In an air-operated valve, a 13.95 mm stem of hardened stainless steel slides 10 mm up and down for 1 million cycles, greased, at an estimated 120 °C at most, and needs a guide that keeps the piston on it, whose top edge rises to 30 mm, from using up its 0.25 mm of clearance a side. Heights count from the underside of the aluminium housing's floor: above it is a 20 mm H6 seat, 5 mm deep, with the room of a 14 x 2 mm stem seal directly over it, to be closed from below; a spring of 26.5 mm outside and 18.5 mm inside diameter pushes up with 785 N at 1.5 mm below; and the stem's 17 mm foot must be stopped at 25 mm below, with 1,400 N (2,219 N of air, less 785 N of spring and 34 N of bellows). Yearly need: 1,500.

One million cycles of 2 x 10 mm make 20 km of sliding. Tin bronze runs well on the steel stem, where stainless on stainless could gall. All faces are round, so the bush is turned from bar.

The 14 mm bore guides over 29.5 mm. With 0.05 mm of play, the stem can lean 0.025 + 25.2 x 0.05 / 29.5 = 0.07 mm at the piston's top edge, well inside its 0.25 mm.

The 26 mm flange takes the spring and passes its load straight to the housing floor. Below it, the 17.5 mm barrel centres the spring with 0.5 mm a side, and its end is the stop. Between the chamfers the foot meets about 44 mm²: 1,400 / 44 = 32 MPa.

The upper end is 20.04 mm across for a press fit, which only has to hold the bush in place, since spring and stop both push it home. It is 4.8 mm long, so the flange seats first, and its top closes the seal's room.

The part in CadQuery (millimetres):

```python
"""Guide bush. Its flange seats the spring, its top shuts the stem gland and its lower end stops the stroke."""

import cadquery as cq

EDGE, CHAMFER = 0.3, 0.5
SHELL_Z, SHELL_H = 15, 44.5
SEAT_Z = 11.5
FLANGE_T, FLANGE_NECK = 11.5, 2
RECESS_H = 5.5
RING_T = 2.5
GALLERY_H = 2.5
BUSH_SEAT_D = 20
BUSH_SEAT_H = 5
STROKE = 10
BOSS_H = 18
STEM_D = 14
FOOT_H = 8
GUIDE_D, BUSH_FLANGE_D, BUSH_FLANGE_T, BUSH_GRIP, END_PLAY = 17.5, 26, 1.5, 0.04, 0.2
FLANGE_Z = SHELL_Z + SHELL_H + FLANGE_NECK
RING_Z = FLANGE_Z + FLANGE_T - RECESS_H
BUSH_Z = RING_Z + RING_T + GALLERY_H
STEM_Z = SEAT_Z + BOSS_H
GUIDE_L = BUSH_Z - (STEM_Z + FOOT_H + STROKE)

seat, top = (BUSH_SEAT_D + BUSH_GRIP) / 2, BUSH_SEAT_H - END_PLAY
bush = (
    cq.Workplane("XZ")
    .polyline([
        (STEM_D / 2, -GUIDE_L + EDGE), (STEM_D / 2 + EDGE, -GUIDE_L),
        (GUIDE_D / 2 - EDGE, -GUIDE_L), (GUIDE_D / 2, -GUIDE_L + EDGE),
        (GUIDE_D / 2, -BUSH_FLANGE_T), (BUSH_FLANGE_D / 2, -BUSH_FLANGE_T),
        (BUSH_FLANGE_D / 2, 0), (seat, 0),
        (seat, top - CHAMFER), (seat - CHAMFER, top),
        (STEM_D / 2, top),
    ])
    .close()
    .revolve(360, (0, 0, 0), (0, 1, 0))
)

result = bush
```
